This hollow shaft carries the drive of a robot's wrist bend forward through the wrist, with another shaft turning inside it. Distances are measured back from the point where the front mitre gear's axes meet.

- Front mitre gear: bore 35, backed by a bearing at 66 mm, two opposite keys centred at 56.
- Ball bearings of 35 bore at 66 to 76, 232 to 242 and 368 to 375. The one at 232 is to be held both ways.
- Spur wheel: bore 35, at 378 to 392, two opposite keys, held both ways.
- Keys: 10 wide, 14 long, sunk 3.7.
- Inside the front end: a bearing of 28 mm outside diameter at 36 to 43. The inner shaft is 20 mm thick.
- Bores round it: 48 mm between the front two bearings, 42 from 276 to 368.
- Torque up to 121 N m, both ways, at about 1,300 rpm, in oil.
- 2,000 a year.

I turn it from heat-treated 42CrMo4 tube of 40 x 22 mm. The 22 bore then needs no work and leaves 1 mm round the inner shaft.

Between the front bearings the full 40 mm stays as a collar. Its ends are the shoulders for both, and it clears the 48 mm bore by 4. Everywhere else the tube is 35.01, a light press fit for the bearings. Three circlip grooves finish the job: one behind the bearing at 242 and one on each side of the wheel.

The keyseats are the weak places. Two lie opposite each other at each gear, and under them the wall is 13.8 - 11 = 2.8 mm. Counting only a ring of 27.6 x 22 there, 121 N m gives about 49 MPa in shear, which this steel bears easily in both directions.

The front end is bored to 28.03 over 7 mm for the inner bearing, just ahead of the keyseats, so that the two never meet. The whole tube is 360.5 mm long.

The part in build123d (millimetres):

```python
"""A5 tube."""

import math
from collections import namedtuple
from itertools import pairwise
from types import SimpleNamespace as Sizes
from build123d import *

BOND = 0.03
LEAD_IN = 0.5
CIRCLIPS = {15: (14.3, 1, 3.6, 2.2), 20: (19, 1.2, 4, 2.6), 35: (33, 1.5, 5.6, 3.9), 58: (55, 2, 7.3, 5.6)}  # DIN 471: groove, thickness, lug, back
A4_FACE = -240
SPUR_FACE = 14
A5_WHEEL_X = -392
BIG_KEY, SMALL_KEY = Sizes(wide=10, high=6, long=14, sunk=3.7), Sizes(wide=5, high=5, long=14, sunk=3)  # DIN 6885-3 B and DIN 6885-1 B
BIG_MITRE = Sizes(module=3, teeth=24, face=12, bore=35, hub=50, back=66, keys=2)
SMALL_MITRE = Sizes(module=2.5, teeth=18, face=9, bore=15, hub=30, back=36, keys=1)
X = Vector(1, 0, 0)
Y = Vector(0, 1, 0)


def facing(way, x=0, y=0, z=0):
    """A place whose z axis points that way."""
    return Location(Plane((x, y, z), x_dir=Y if abs(way.X) > 0.99 else X - way * way.X, z_dir=way))


def outline(points):
    """A face inside points (x, y) or (x, y, corner radius)."""
    way = 1 if sum(a[0] * b[1] - a[1] * b[0] for a, b in pairwise([*points, points[0]])) > 0 else -1
    face = Face(Wire.make_polygon([p[:2] for p in points[::way]]))
    for x, y, radius in (p for p in points if len(p) > 2):
        face = face.fillet_2d(radius, [min(face.vertices(), key=lambda v: math.dist((v.X, v.Y), (x, y)))])
    return face


def disc(d):
    return Face(Wire.make_circle(d / 2))


def oblong(x0, x1, y0, y1, radius=0):
    return outline([(x, y, radius)[: 3 if radius else 2] for x, y in ((x0, y0), (x1, y0), (x1, y1), (x0, y1))])


def spin(profile, place=Location(), mode=Mode.ADD):
    """Revolves (r, z) points about the z axis of a place."""
    revolve(place * (Plane.XZ * outline(profile)), Axis(place), mode=mode)


def prism(sketch, z0, z1, place=Location(), mode=Mode.ADD):
    extrude(place * Pos(0, 0, z0) * sketch, z1 - z0, dir=place.z_axis.direction, mode=mode)


Turned = namedtuple("Turned", "start outside inside ramps", defaults=[(), ()])


def lead_in(d, z, ramps):
    return next((ramp[2:] for ramp in ramps if abs(ramp[0] - d) < 1 and ramp[1] == z), (LEAD_IN, LEAD_IN))


def contour(start, steps, way, ramps=()):
    """The (r, z) points of a turned outside (way 1) or bore (way -1), with a lead-in on each edge that stands out, but not at a circlip."""
    points, beyond, floors = [], 0 if way > 0 else math.inf, [row[0] for row in CIRCLIPS.values()]
    sizes, starts = [beyond, *(d for d, _ in steps), beyond], [start, *(z for _, z in steps)]
    for k, (d, end) in enumerate(steps):
        for z, other, inward in ((starts[k], sizes[k], 1), (end, sizes[k + 2], -1)):
            deep, long = lead_in(d, z, ramps)
            stands_out = d > 0 and way * (d - other) > 2.5 * LEAD_IN and other not in floors
            points += [(d / 2 - way * deep, z), (d / 2, z + inward * long)][::inward] if stands_out else [(d / 2, z)]
    return points


def grooved(d, z, way):
    """The steps of a seat up to the end of its circlip's groove, which lies on that side of z."""
    floor, thick, *_ = CIRCLIPS[round(d)]
    return list(zip((d, floor), sorted((z, z + way * (thick + 0.1)))))


def turn(shape):
    bore = shape.inside or [(0, shape.outside[-1][1])]
    spin(contour(shape.start, shape.outside, 1, shape.ramps) + contour(shape.start, bore, -1, shape.ramps)[::-1])


def key_for(d):
    return BIG_KEY if d > 30 else SMALL_KEY


def key_place(d, z, angle=0):
    return Rot(0, 0, angle) * facing(X, d / 2 - key_for(d).sunk, 0, z)


def key_outline(key):
    return oblong(-key.wide / 2, key.wide / 2, -key.long / 2, key.long / 2)


def keyseats(seats):
    """End-milled, with their round ends beyond the square-ended key."""
    for seat in seats:
        key = key_for(seat[0])
        slot = key_outline(key) + [Pos(0, way * key.long / 2) * disc(key.wide) for way in (1, -1)]
        prism(slot.face(), 0, 2 * key.high, key_place(*seat), Mode.SUBTRACT)


SLEEVE_BEARINGS = (A4_FACE - 2, -BIG_MITRE.back - 10)
BIG_MITRE_KEY = 56
A5_TUBE = Turned(-396.5, [*grooved(35.01, A5_WHEEL_X, -1), *grooved(35.01, A5_WHEEL_X + SPUR_FACE, 1), *grooved(35.01, SLEEVE_BEARINGS[0], -1), (35.01, SLEEVE_BEARINGS[0] + 10),
                          (40, SLEEVE_BEARINGS[1]), (35.01, -SMALL_MITRE.back)], [(22, -SMALL_MITRE.back - 7), (28 + BOND, -SMALL_MITRE.back)])
A5_TUBE_KEYS = [(35, z, angle) for z in (A5_WHEEL_X + SPUR_FACE / 2, -BIG_MITRE_KEY) for angle in (0, 180)]

with BuildPart() as tube:
    turn(A5_TUBE)
    keyseats(A5_TUBE_KEYS)

result = tube.part
```
